A prosthetic hand takes its power from a pack worn on the forearm, which is about 75 mm in diameter there. Design the body that holds it; a flat lid closes the side away from the skin.

Contents:
- lithium pack, 55 x 30 x 14 mm, which may swell by a tenth in thickness; 3 mm foam under the lid presses on it
- disc fuse, 10 x 12 x 3 mm
- rocker switch, body 13.4 x 8.4 mm and 11 mm deep, which clips into a 1.6 mm wall; the raised end of its rocker stands 4 mm off that wall; it is also the emergency stop, so knocks must not work it
- power socket, 10.2 x 5.2 mm and 3.6 mm deep, with a nose 8.8 x 3.9 mm, facing the hand; it is plugged and unplugged daily

The cells must not touch the terminals. A 25 mm strap holds the case on and must not reach the cells. The wearer moves about indoors, at 0 to 40 °C. Build 50 a year.

The case is printed in PETG, standing on its flank with the switch's side up. The strap's tunnel then runs upright and the saddle leans 23° at most, so neither needs support; the long wall over the pack's room does.

It is 82 x 34.5 mm with 1.6 mm walls. The underside is hollowed to a 38 mm radius to lie on the forearm. The strap passes through a 27 x 2.2 mm tunnel under a closed 1.6 mm floor, so it can't rub on the cells. Above the pack 2.2 mm is left: it squeezes the foam and leaves room for 1.4 mm of swelling.

A partition keeps the pack away from fuse, switch and socket; a 5 x 5 mm notch passes the leads. Two ribs, 5 mm high, stand beside the switch, 1 mm above the raised end of its rocker. Ribs of 3.5 mm would leave that end 0.5 mm above them, so that even a flat surface would strike it first. At 5 mm they keep most knocks off it, though not an edge that fits into the 11.4 mm between them.

The socket drops in from the lid's side. A 1 mm lip in front takes the pull when the plug is drawn out, and a shoulder behind takes the push, so neither reaches the solder joints. Two bosses take the lid's tapping screws.

The part in FreeCAD (millimetres):

```python
"""Battery case."""

import FreeCAD as App
import Part
from FreeCAD import Vector

TAPPING_PILOT = 1.75
CASE = (82, 34.5, 21.2)
CASE_WALL = 1.6
CASE_CORNER = 3
SADDLE_R, FLOOR_T = 38, 5  # the underside is hollow, like the forearm
STRAP_TUNNEL, STRAP_Z = (27, 2.2), 1.2  # for a 25 mm strap; the floor above it is closed
PARTITION_X, LEAD_NOTCH = 22.1, (5, 5)  # keeps the cells off the terminals; their leads pass through the notch
CASE_SCREWS, CASE_BOSS = [(-37.6, 0), (37.6, -1)], 5.5
SWITCH_BODY, SWITCH_PLAY, SWITCH_GUARD = (13.4, 8.4, 11), 0.25, (18, 13, 5)  # the guards stand 1 above the rocker's raised end
SWITCH = Vector(30.3, CASE[1] / 2, 13)
CONNECTOR = (5.2, 10.2)
NOSE = (3.9, 8.8, 5.8)
POLES = (-2.5, 2.5)
SOCKET_L = 3.6
CUP_L = 3
SOCKET_LIP, SOCKET_PLAY = 1, 0.15
OUTLET = Vector(CASE[0] / 2 - SOCKET_LIP, -9.5, CASE[2] - CONNECTOR[0] / 2 - SOCKET_PLAY)


def block(length, width, height, x=0, y=0, z=0):
    """Box centred on x and y, standing on z."""
    return Part.makeBox(length, width, height, Vector(x - length / 2, y - width / 2, z))


def rounded_block(length, width, height, radius, z):
    """Block with rounded upright edges."""
    shape = block(length, width, height, z=z)
    upright = [e for e in shape.Edges if e.BoundBox.ZLength > height / 2]
    return shape.makeFillet(radius, upright)


def socket_block(start, length, width, depth):
    """Box along x from start, in line with the outlet, reaching down from the case's rim."""
    return Part.makeBox(length, width, depth, Vector(start, OUTLET.y - width / 2, CASE[2] - depth))


# Body, with a saddle for the forearm and a tunnel for the strap
case = rounded_block(CASE[0], CASE[1], CASE[2] + 3, CASE_CORNER, -3)
saddle = Part.makeCylinder(SADDLE_R, CASE[0] + 2)
saddle.Placement = App.Placement(Vector(-CASE[0] / 2 - 1, 0, -SADDLE_R), App.Rotation(Vector(0, 1, 0), 90))
case = case.cut(saddle)
case = case.cut(block(STRAP_TUNNEL[0], CASE[1] + 2, STRAP_TUNNEL[1], z=STRAP_Z))

# One room for the pack, one for fuse, switch and socket
room = rounded_block(CASE[0] - 2 * CASE_WALL, CASE[1] - 2 * CASE_WALL, CASE[2], CASE_CORNER - CASE_WALL, FLOOR_T)
for x, y in CASE_SCREWS:
    room = room.cut(Part.makeCylinder(CASE_BOSS / 2, CASE[2], Vector(x, y, FLOOR_T)))
room = room.cut(block(CASE_WALL, CASE[1], CASE[2], x=PARTITION_X, z=FLOOR_T))
case = case.cut(room)
case = case.cut(block(CASE_WALL, LEAD_NOTCH[0], LEAD_NOTCH[1], x=PARTITION_X, z=CASE[2] - LEAD_NOTCH[1]))
for x, y in CASE_SCREWS:
    case = case.cut(Part.makeCylinder(TAPPING_PILOT / 2, 7, Vector(x, y, CASE[2] - 7)))

# The switch's cut-out with its lead-in, between two guards
cutout_x = SWITCH_BODY[0] + 2 * SWITCH_PLAY
cutout_z = SWITCH_BODY[1] + 2 * SWITCH_PLAY
case = case.cut(block(cutout_x, CASE_WALL, cutout_z, SWITCH.x, SWITCH.y - CASE_WALL / 2, SWITCH.z - cutout_z / 2))
rim = [
    e for e in case.Edges
    if abs(e.CenterOfMass.y - SWITCH.y) < 0.001
    and abs(e.CenterOfMass.x - SWITCH.x) < cutout_x / 2 + 0.01
    and abs(e.CenterOfMass.z - SWITCH.z) < cutout_z / 2 + 0.01
]
case = case.makeChamfer(0.3, rim)
for side in (-1, 1):
    guard_z = SWITCH.z + side * SWITCH_GUARD[1] / 2 - CASE_WALL / 2
    case = case.fuse(block(SWITCH_GUARD[0], SWITCH_GUARD[2], CASE_WALL, SWITCH.x, SWITCH.y + SWITCH_GUARD[2] / 2, guard_z))

# The socket drops in from the lid's side: a lip takes the pull of its plug, a shoulder the push
length = SOCKET_L + CASE_WALL
case = case.fuse(socket_block(OUTLET.x - length, length, CONNECTOR[1] + 2 * CASE_WALL, CASE[2] - FLOOR_T))
case = case.removeSplitter()
length = SOCKET_L + SOCKET_PLAY
case = case.cut(socket_block(OUTLET.x - length, length, CONNECTOR[1] + 2 * SOCKET_PLAY, CONNECTOR[0] + 2 * SOCKET_PLAY))
case = case.cut(socket_block(OUTLET.x, 2 * SOCKET_LIP, NOSE[1] + 2 * SOCKET_PLAY, (CONNECTOR[0] + NOSE[0]) / 2 + 2 * SOCKET_PLAY))
length = SOCKET_L + CUP_L
case = case.cut(socket_block(OUTLET.x - length, length, POLES[1] - POLES[0] + 2.8, CONNECTOR[0] - 1))

result = case.removeSplitter()
Part.show(result)
```
